Job: hold one swinging mower blade under the cutting disc without ever clamping it. Owners undo this part from below to change blades, with a common hex key.

Take the disc's flat underside as datum. The blade is 0.6 mm thick and has a 6.5 mm hole. The disc has a 4.1 mm hole, with an M4 threaded insert between 3 and 9 mm above datum; nothing should stick out at the top. The blade guard's rim is 5 mm below datum, and the part should stay above it so that it doesn't snag. At 2,800 rpm the blade pulls sideways with 15 N, more when it hits a twig. Wet grass all season. With three on each mower we need 60,000 a year.

A plain screw would pinch the blade, so this one has a shoulder. It is 6.3 mm across, which leaves 0.2 mm in the blade's hole, and 1.0 mm long, which leaves 0.4 mm beside the blade's thickness. When tightened, the shoulder seats on the disc and the blade stays loose.

The M4 shank reaches 8.8 mm above the disc's face. It uses nearly the whole 6 mm insert and ends just below its top.

A bare thread can work loose as the disc shakes, and then the blade flies off. So this one carries a nylon locking patch, from 4 to 7 mm above the disc's face, where the insert grips it. The model gives the patch only as a comment, so the drawing must call for it. The patch wears each time the screw is undone, so new blades need new screws.

The head is 9 mm across, so it holds the blade well outside the 6.5 mm hole. Its face lies 3.4 mm below the disc, 1.6 mm inside the guard's rim, and its edge is chamfered. A 2.5 mm hex socket goes 1.8 mm deep.

At 60,000 a year, 304 stainless is cold headed in two blows, which form head, shoulder and socket without cutting.

The model, in FreeCAD:

```python
"""Blade screw. An M4 shoulder screw; the shoulder bears on z = 0 and leaves the blade free."""

import math

import FreeCAD as App
import Part
from FreeCAD import Vector

BLADE_SCREW_PROFILE = [(0, -3.4), (3.6, -3.4), (4.5, -2.4), (4.5, -1), (3.15, -1), (3.15, 0), (2, 0), (2, 8.4), (1.6, 8.8), (0, 8.8)]  # r, z
BLADE_SCREW_KEY = (2.5, 1.8)


def turned(*profile):
    """A profile of (radius, z), revolved about Z."""
    points = [Vector(r, 0, z) for r, z in profile]
    face = Part.Face(Part.makePolygon(points + points[:1]))
    return face.revolve(Vector(0, 0, 0), Vector(0, 0, 1), 360)


screw = turned(*BLADE_SCREW_PROFILE)  # the thread carries a nylon locking patch from z = 4 to 7, not modelled

key_radius = BLADE_SCREW_KEY[0] / 2 / math.cos(math.pi / 6)
corners = [
    Vector(key_radius * math.cos(i * math.pi / 3), key_radius * math.sin(i * math.pi / 3), BLADE_SCREW_PROFILE[0][1])
    for i in range(6)
]
key = Part.Face(Part.makePolygon(corners + corners[:1])).extrude(Vector(0, 0, BLADE_SCREW_KEY[1]))
screw = screw.cut(key)

result = screw
Part.show(result)
```
